- Two of these per drone, 400 a year, carry the wing joiner tubes between two frames inside the pod.
- Datum: s back from the pod's nose, z up from its seam.
- The frames' facing sides are at s = 313 and 496, and both frames are 3 thick. Each has two slots per plate, 16.15 high and 3.15 wide, centred at z = -8 and 28.
- Tubes cross at right angles: 19.9 diameter at s = 388.0, z = 36.0, and 9.9 at s = 479.3, z = 27.8.
- A bundle of wing cables, about 35 x 12, crosses at s = 437, z = 31.
- Room: z from -50 to 57.
- Loads: 220 N upward on the large tube, or 25 N m of twist shared by both tubes.
- Dry, 0 to 40 °C; weight matters.

All the loads lie in the plate's own plane, so a flat sheet is enough. Laser-cut plywood, 3 thick, fits the slots and bonds well to frames and tubes.

The twist gives the larger force: 25 N m over 91.6 between the tubes is 273 N on each. On the small tube that presses 273 / (10 x 3) = 9 MPa into the wood, which plywood bears. The holes are 20.1 and 10.1, leaving a thin glue line.

The plate spans s = 313 to 496 and z = -22 to 54, which leaves 8 of wood above the large hole. Two tabs at each end, 16 high and 3 long, pass the load into the frames. The cables get a window of 46 x 20 with ends rounded to 8. One larger opening ahead of the main tube and three along the bottom take out weight, with at least 8 left between openings and edges.

The part in build123d (millimetres):

```python
"""Side plate, lying flat: x is s from the pod's nose, y is the height z over its seam."""

from build123d import *

PLY = 3
NOSE_Y, NOSE_Z, SEAM_RISE = -402, 245, 2
POD = Pos(0, NOSE_Y, NOSE_Z) * Rot(SEAM_RISE, 0, 0)
FRONT_FRAME_S = 310
REAR_FRAME_S = 496
SIDE_PLATE_Z = (-22, 54)
SIDE_TABS_Z = (-8, 28)
TAB = 16
WING_TE_Y = 155
WING_Z = 280
WING = Pos(0, WING_TE_Y, WING_Z)
MAIN_TUBE, REAR_TUBE = (-170.5, 14.5, 20, 450), (-79, 9.5, 10, 255)  # y and z from the underside of the wing's trailing edge, the tube's diameter + 0.1, half its length
CONNECTOR_Y = -121
CONNECTOR_Z = 11.5
CUT = Mode.SUBTRACT
Z = Vector(0, 0, 1)


def about(middle, size):
    return middle - size / 2, middle + size / 2


def window(x, y, radius=0, mode=CUT):
    """A rectangle of a sketch between two values on each axis."""
    with Locations((sum(x) / 2, sum(y) / 2)):
        size = abs(x[1] - x[0]), abs(y[1] - y[0])
        RectangleRounded(*size, radius, mode=mode) if radius else Rectangle(*size, mode=mode)


def holes(places, d):
    with Locations(*places):
        Circle(d / 2, mode=CUT)


def flat(sketch, thickness):
    with BuildPart() as plate:
        extrude(sketch, amount=thickness, dir=Z)
    return plate.part


def wing_to_pod(y, z):
    point = (POD.inverse() * WING * Pos(0, y, z)).position
    return point.Y, point.Z


JOINER_HOLES = [(wing_to_pod(y, z), d) for y, z, d, _ in (MAIN_TUBE, REAR_TUBE)]
CONNECTOR_AT = wing_to_pod(CONNECTOR_Y, CONNECTOR_Z)

first, last = FRONT_FRAME_S + PLY, REAR_FRAME_S
with BuildSketch() as outline:
    window((first, last), SIDE_PLATE_Z, mode=Mode.ADD)
    for z in SIDE_TABS_Z:
        window((first - PLY, last + PLY), about(z, TAB), mode=Mode.ADD)
    for at, d in JOINER_HOLES:
        holes([at], d + 0.1)
    window(about(CONNECTOR_AT[0], 46), about(CONNECTOR_AT[1] - 2, 20), 8)
    window((first + 12, first + 56), (6, 42), 8)
    for k in range(3):
        window(about(first + 36 + 56 * k, 46), (-14, -2), 5)

result = flat(outline.sketch, PLY)
```
